- Keeps grinding dust and coolant mist out of a three-jaw gripper while its jaws move 4 mm radially, 60 times a minute, at 0 to 60 °C.
- Datum: on the axis, 0.5 mm below the housing's groove; z up.
- Housing: 54 mm across, top at z 18.5; groove 52.4 mm across at z 0.5 to 2.5.
- Jaws at 30, 150 and 270°: 8 mm wide, from radius 12 to 32 open, 8 to 28 closed. Necks 18 × 7 mm at z 22.5 to 24.5. Below each neck the inner end is set back 1.5 mm for 4 mm.
- Centre tube: 9.5 mm across, with a groove 8.3 mm across at z 18.5 to 20; the passage stays open.
- Pull on each jaw: below 8 N.
- Room: 85 mm circle; finger seats at z 27.5 stay free.
- Changed without opening the housing.
- 1,500 a year.

A single moulding closes every gap at once, and chloroprene stands both the mist and the flexing. Compression moulding suits 1,500 a year, with a top plate for the folds, two side halves and a core that the cover is stripped from.

The jaws must move without dragging a tight sheet. Behind each one lies a V-shaped fold, about 4.1 mm wide at its floor for the 4 mm of travel and 3 mm deep. Its underside stays 1.1 mm above the housing. Two shorter folds free the sides. The face is 1 mm thick and the fold walls 0.9 mm. I estimate 6 N of pull on a closed jaw, still to be tested.

Everything holds by stretch. The windows are 16.5 × 6.5 mm on the 18 × 7 mm necks, the collar's bead 51.2 mm on 52.4 mm, and the centre lip 7.8 mm on 8.3 mm. So the cover peels off by hand.

Toward the top the wall leans out into three lobes, up to radius 37, where the open jaws reach 32.

CAD program (build123d, mm):

```python
"""Dust cover."""

import math
from build123d import *

JAW_ANGLES = (270, 30, 150)
LEAD_IN = 1
BODY_D = 54
CYLINDER_H = 19
GUIDE_H = 35
BEAD_D = 52.4
BEAD_Z = 17
JAW_W = 8
JAW_L = 20
JAW_OPEN_R = 12
PAD_EDGE = 0.5
FINGER_PITCH = 11
NECK_D = 7
FLANGE_T = 2.5
SPOUT_D = 9.5  # also the hole in the cover
SPOUT_GROOVE_D, SPOUT_GROOVE_W = 8.3, 1.5
COVER_Z, COVER_H = 35.5, 23.5
TOP_PLAN, PARTING_PLAN = (32.5, 37), (33.2, 34.6)  # radius between the lobes, and over them
LOBE_ANGLE, FLANK_ANGLE = 14, 44  # from a jaw to the end of its lobe's face, and of its flank
COVER_EDGE = 1.2
PARTING_Z, PARTING_STEP = 5.5, 0.2
SKIRT_Z, SKIRT_EDGE = 3.5, 1.6
COLLAR_R, COLLAR_EDGE = 32.7, 1.2
COVER_WALL, COVER_SKIN, COLLAR_T = 1.5, 1, 2.5
RIM_H = 1  # raised rim round each jaw, blended into the face
RIM_ROWS = ((0, 3, 1), (0.15, 2.1, 0.8), (0.5, 1.3, 0.6), (RIM_H, 0.5, 0.3))  # height, width beside and before the jaw, width behind it
EYE_TOP_D, EYE_FOOT_D = 10.3, 11.2  # raised rim round the centre hole
EYE_SLEEVE_D = 12
BEAD_GRIP, LIP_GRIP = 1.2, 0.5  # the collar's bead, and the windows and centre lip, are moulded this much under their seats
WINDOW_STRETCH = 1  # a window's outer end is shorter by this again, to stay in the neck as the jaw draws the lobe in
FOLD_DEPTH, FOLD_TIP_DEPTH = 3, 1.2
FOLD_EDGE, FOLD_ELBOW = 0.5, 4  # blends round the folds' mouths, and at the V's corners
FOLD_WALL = 0.9
V_FOLD = ((6.2, 6.2), (18.9, 17.7), (19.4, 17.1), (10.4, 6))  # half of its mouth: along and across the jaw
V_FOLD_FLOOR = ((6.2, 6), (18.9, 17.6), (19.4, 17.1), (10.3, 7))  # behind the jaw it is wider than the travel
FOLD_TIP = ((17.9, 17.4), (19.7, 19))  # square end of the short fold
FOLD_END, FOLD_END_D = (27, 9), 3  # its round end
FLANGE_Z = CYLINDER_H + GUIDE_H - FLANGE_T
EYE_Z = FLANGE_Z + FLANGE_T - COVER_Z
ON_FLOOR = (Align.CENTER, Align.CENTER, Align.MIN)


def polar(radius, angle, z=0):
    return (radius * math.cos(math.radians(angle)), radius * math.sin(math.radians(angle)), z)


def turned(*outline):
    """A solid of revolution from (radius, z) corners."""
    with BuildPart() as solid:
        with BuildSketch(Plane.XZ):
            with BuildLine():
                Polyline(*outline, close=True)
            make_face()
        revolve(axis=Axis.Z)
    return solid.part


def cover_plan(radii, inset=0):
    """A circle with a lobe at each jaw. From the lobe's rounded corners, straight flanks run back into the circle."""
    r, lobe = (radius - inset for radius in radii)
    turn = FLANK_ANGLE - LOBE_ANGLE
    reach = (lobe - r) / (1 - math.cos(math.radians(turn)))  # from the axis to a corner's centre
    with BuildSketch() as plan:
        with BuildLine():
            for angle in JAW_ANGLES:
                rising = CenterArc(polar(reach, angle - LOBE_ANGLE), lobe - reach, angle - FLANK_ANGLE, turn)
                falling = CenterArc(polar(reach, angle + LOBE_ANGLE), lobe - reach, angle + LOBE_ANGLE, turn)
                Line(polar(r, angle - FLANK_ANGLE), rising @ 0)
                CenterArc((0, 0), lobe, angle - LOBE_ANGLE, 2 * LOBE_ANGLE)
                Line(falling @ 1, polar(r, angle + FLANK_ANGLE))
                CenterArc((0, 0), r, angle + FLANK_ANGLE, 120 - 2 * FLANK_ANGLE)
        make_face()
    return plan.sketch


def cover_drum(inset, top):
    """From the parting line up: nearly round below, drawn out into its lobes above."""
    with BuildPart() as drum:
        for z, radii in ((PARTING_Z, PARTING_PLAN), (top, TOP_PLAN)):
            with BuildSketch(Plane.XY.offset(z)):
                add(cover_plan(radii, inset))
        loft(ruled=True)
    return drum.part


def both_sides(half):
    return [*half, *[(x, -y) for x, y in reversed(half)]]


def short_folds():
    """The two round-ended folds beside a jaw that points along x."""
    end = Vector(FOLD_END)
    inner, outer = (Vector(corner) for corner in FOLD_TIP)
    along = (end - (inner + outer) / 2).normalized() * FOLD_END_D / 2
    across = along.rotate(Axis.Z, 90)
    with BuildSketch() as folds:
        with BuildLine():
            Polyline(end - across, inner, outer, end + across)
            ThreePointArc(end + across, end + along, end - across)
        make_face()
        mirror(about=Plane.XZ)
    return folds.sketch


def fold_hollows():
    """The air in the folds round one jaw. The V behind the jaw gets narrower and shallower toward its tips."""
    back, tip = V_FOLD_FLOOR[0][0], V_FOLD_FLOOR[2][0]
    rise = (FOLD_DEPTH - FOLD_TIP_DEPTH) / (tip - back)
    mouth = [(x, y, COVER_H) for x, y in both_sides(V_FOLD)]
    floor = [(x, y, COVER_H - FOLD_DEPTH + rise * (x - back)) for x, y in both_sides(V_FOLD_FLOOR)]
    outlines = [Face(Wire.make_polygon(corners)) for corners in (floor, mouth)]
    with BuildPart() as hollows:
        loft([outline.fillet_2d(FOLD_ELBOW, outline.vertices().sort_by(Axis.X)[:4]) for outline in outlines], ruled=True)
        with BuildSketch(Plane.XY.offset(COVER_H)):
            add(short_folds())
        extrude(amount=-FOLD_DEPTH)
    return hollows.part


def fold_walls():
    """The same folds as they hang down inside the cover."""
    back, tip = V_FOLD_FLOOR[0][0], V_FOLD_FLOOR[2][0]
    rise = (FOLD_DEPTH - FOLD_TIP_DEPTH) / (tip - back)
    low = COVER_H - FOLD_DEPTH - FOLD_WALL
    with BuildPart() as walls:
        with BuildSketch(Plane.XY.offset(low)):
            with BuildLine():
                Polyline(*both_sides(V_FOLD), close=True)
            make_face()
            offset(amount=FOLD_WALL)
        extrude(amount=FOLD_DEPTH)
        split(bisect_by=Plane(origin=(back, 0, low), z_dir=(-rise, 0, 1)))
        with BuildSketch(Plane.XY.offset(low)):
            add(short_folds())
            offset(amount=FOLD_WALL)
        extrude(amount=FOLD_DEPTH)
    return walls.part


def jaw_rim():
    with BuildPart() as rim:
        for height, margin, behind in RIM_ROWS:
            with BuildSketch(Plane(origin=((margin - behind) / 2, 0, COVER_H + height))):
                RectangleRounded(JAW_L + margin + behind, JAW_W + 2 * margin, margin + PAD_EDGE)
        loft(ruled=True)
    return rim.part


def cover_skin():
    """The outside of the cover, as one solid."""
    with BuildPart() as skin:
        add(cover_drum(0, COVER_H))
        fillet(faces().sort_by(Axis.Z)[-1].edges(), COVER_EDGE)
        with PolarLocations(0, 3, JAW_ANGLES[0]):
            add(fold_hollows(), mode=Mode.SUBTRACT)
        fillet(faces().sort_by(Axis.Z)[-1].inner_wires().edges(), FOLD_EDGE)
        with BuildSketch(Plane.XY.offset(SKIRT_Z)):
            add(cover_plan(PARTING_PLAN, PARTING_STEP))
        extrude(amount=PARTING_Z - SKIRT_Z)
        fillet(faces().sort_by(Axis.Z)[0].edges(), SKIRT_EDGE)
        Cylinder(COLLAR_R, PARTING_Z, align=ON_FLOOR)
        fillet(faces().sort_by(Axis.Z)[0].edges(), COLLAR_EDGE)
        with PolarLocations(JAW_OPEN_R + JAW_L / 2, 3, JAW_ANGLES[0]):
            add(jaw_rim())
        with Locations((0, 0, COVER_H)):
            Cone(EYE_FOOT_D / 2, EYE_TOP_D / 2, RIM_H, align=ON_FLOOR)
    return skin.part


def cover_room():
    """The inside of the cover, open at the collar."""
    bead, bead_z = (BEAD_D - BEAD_GRIP) / 2, CYLINDER_H + BEAD_Z - COVER_Z
    with BuildPart() as room:
        add(cover_drum(COVER_WALL, COVER_H - COVER_SKIN))
        fillet(faces().sort_by(Axis.Z)[0].edges() + faces().sort_by(Axis.Z)[-1].edges(), 0.4)
        add(turned((0, 0), (BODY_D / 2, 0), (BODY_D / 2, bead_z), (bead, bead_z + LEAD_IN), (bead, COLLAR_T),
                   (COLLAR_R - COVER_WALL, COLLAR_T), (COLLAR_R - COVER_WALL, PARTING_Z), (0, PARTING_Z)))
        with PolarLocations(0, 3, JAW_ANGLES[0]):
            add(fold_walls(), mode=Mode.SUBTRACT)
        with Locations((0, 0, EYE_Z)):
            Cylinder(EYE_SLEEVE_D / 2, COVER_H, align=ON_FLOOR, mode=Mode.SUBTRACT)
    return room.part


def cover_openings():
    """Three windows that sit in the jaws' necks, and the centre hole with its lip."""
    top, lip = COVER_H + RIM_H, (SPOUT_GROOVE_D - LIP_GRIP) / 2
    with BuildPart() as openings:
        with BuildSketch(Plane.XY.offset(COVER_H - COVER_SKIN)):
            with PolarLocations(JAW_OPEN_R + (JAW_L - WINDOW_STRETCH) / 2, 3, JAW_ANGLES[0]):
                SlotCenterToCenter(FINGER_PITCH - WINDOW_STRETCH, NECK_D - LIP_GRIP)
        extrude(amount=COVER_SKIN + RIM_H)
        add(turned((0, EYE_Z), (lip, EYE_Z), (lip, EYE_Z + SPOUT_GROOVE_W),
                   (SPOUT_D / 2, EYE_Z + SPOUT_GROOVE_W), (SPOUT_D / 2, top), (0, top)))
    return openings.part


with BuildPart() as cover:
    add(cover_skin())
    add(cover_room(), mode=Mode.SUBTRACT)
    add(cover_openings(), mode=Mode.SUBTRACT)

result = cover.part
```
